The camera lift of a mobile robot ends in a column, and this piece spreads its load to four posts under the deck. Datum: the centre of the posts at the deck's top; x across, y to the rear.

The posts have M8 threads at (±52, ±24), under 9 mm holes in the 6 mm deck. The column stands 35 mm above the deck, from y = −117 to −37 and 70 wide, with M8 threads in its underside at (±22, −51) and (±22, −103). The deck has a 6 mm reamed hole at (52, −92), and a slot for a second 6 mm pin at (−52, 0).

Housings stand at x = ±65, and a connector begins at y = 71. The lift's drive can put 220 N m fore and aft through the joint. The column goes on first, on the bench. Painted surroundings, dry rooms, 50 a year.

Two screw patterns have to meet in one block without getting in each other's way. The foot is milled from 6061 plate, 128 × 165 × 35 mm, which leaves 1 mm to each housing.

The column's screws come from below and the posts' screws from above. Each has a 9 mm hole with a 15 mm counterbore 17 mm deep, so every head is sunk and bears on 18 mm of metal. The 220 N m pulls on a post screw with 220 / (2 × 0.048) = 2.3 kN, which is light work for M8.

Two 6 mm dowels, pressed 10 mm into the underside, place the lift in the deck's hole and slot, so it returns to the same position after service. A 60 × 54 mm window between the rear screws takes out 0.3 kg. Two set-ups finish the part before painting.

CAD program (CadQuery, mm):

```python
"""Pedestal foot. The brief's datum, the centre of the posts at the deck's top, lies at (0, -108, 354) here; the axes run the same way."""

import cadquery as cq

CLEAR = {2: 2.4, 3: 3.4, 4: 4.5, 5: 5.5, 6: 6.6, 8: 9}
PRESS = -0.02
DECK_Z = 354
LIFT_POSTS = [(x, y) for x in (52, -52) for y in (-132, -84)]
DUCT = (0, -94)
SHOULDER_Y = -195
LINK_R = 30
FOOT_W = 128
FOOT_L = 165
FOOT_H = 35
PEDESTAL_FRONT = SHOULDER_Y - LINK_R
FOOT_TOP = DECK_Z + FOOT_H
COLUMN_HOLES = [(x, y) for x in (22, -22) for y in (-211, -159)]
FOOT_DOWELS, FOOT_SEAT = [(52, -200), (-52, -108)], 18

top = cq.Workplane("XY", origin=(0, 0, FOOT_TOP))
underside = cq.Workplane("XY", origin=(0, 0, DECK_Z))
duct = cq.Sketch().rect(60, 54).vertices().fillet(12)

result = (
    cq.Workplane("XY", origin=(0, PEDESTAL_FRONT, DECK_Z))
    .box(FOOT_W, FOOT_L, FOOT_H, centered=(True, False, False))
    .copyWorkplane(top)
    .pushPoints([DUCT])
    .placeSketch(duct)
    .cutBlind(-FOOT_H)
    .copyWorkplane(top)
    .pushPoints(LIFT_POSTS)
    .cboreHole(CLEAR[8], 15, FOOT_H - FOOT_SEAT)
    .copyWorkplane(underside)
    .pushPoints(COLUMN_HOLES)
    .circle(CLEAR[8] / 2)
    .cutBlind(FOOT_H)
    .copyWorkplane(underside)
    .pushPoints(COLUMN_HOLES)
    .circle(15 / 2)
    .cutBlind(FOOT_H - FOOT_SEAT)
    .copyWorkplane(underside)
    .pushPoints(FOOT_DOWELS)
    .circle((6 + PRESS) / 2)
    .cutBlind(10)
)
```
